A warning beacon, 48 mm in diameter with an M22 stud and a 30 mm nut below, has to stand at the top of a robot's aluminium mast, 33 mm ahead of the mast's front face. The mast ends level in a land 64 mm wide and 20 mm deep; behind that it slopes away under a terminal, which begins 25 mm behind the front face. The 3 mm back of the terminal's holster lies on the slope; at the land's level its edge is 21.7 mm behind the front face. The beacon weighs 0.1 kg, but a knock of 50 N at the bracket's front edge must not bend it; one is needed on each of 60 robots a year.

A flat tongue is enough: it lies on the mast's land and runs forward under the beacon. I make it 64 mm wide, like the mast, and 83 mm long. It ends 21 mm behind the mast's front face, so it covers the land and stays clear of the terminal. The holster's edge is only 0.7 mm further back, so the plate can't be longer.

The knock sets the thickness. 50 N at 62 mm gives 3.1 N m at the mast; 64 x 4 mm has 171 mm³, so 18 MPa. Across the 22.3 mm hole it is about 13 MPa. 5052-H32 takes that even beside a weld.

The plate is laser-cut with its hole and corners of 3 mm radius, then welded to the mast. The hole's place leaves the nut about 16 mm from the mast's face, room for a spanner.

CAD program (build123d, mm):

```python
"""Beacon plate. The origin is the hole's centre on the underside, and +y points back to the mast.
BEACON_Y and BEACON_PLATE_Y are counted along the robot, where the mast's front face lies at 425."""

from build123d import *

MAST_W = 64
BEACON_Y, BEACON_PLATE_Y, BEACON_PLATE_T = 392, (363, 446), 4
PANEL_HOLE = 22.3


def slab(plane, spots, size, height, radius=0, mode=Mode.ADD):
    """Extrudes a rectangle at each spot of a plane."""
    with BuildSketch(plane) as outline:
        with Locations(*spots):
            RectangleRounded(*size[:2], radius) if radius else Rectangle(*size[:2])
    extrude(outline.sketch, amount=height, mode=mode)


def boss(plane, spots, d, height, mode=Mode.ADD):
    """Extrudes a circle at each spot of a plane."""
    with BuildSketch(plane) as outline:
        with Locations(*spots):
            Circle(d / 2)
    extrude(outline.sketch, amount=height, mode=mode)


def drill(plane, spots, d, depth):
    boss(plane, spots, d, -depth, Mode.SUBTRACT)


O = [(0, 0)]
TOP = Plane.XY.offset

front, back = BEACON_PLATE_Y
with BuildPart() as plate:
    slab(Plane.XY, [(0, (front + back) / 2 - BEACON_Y)], (MAST_W, back - front), BEACON_PLATE_T, 3)
    drill(TOP(BEACON_PLATE_T), O, PANEL_HOLE, BEACON_PLATE_T)

result = plate.part
```
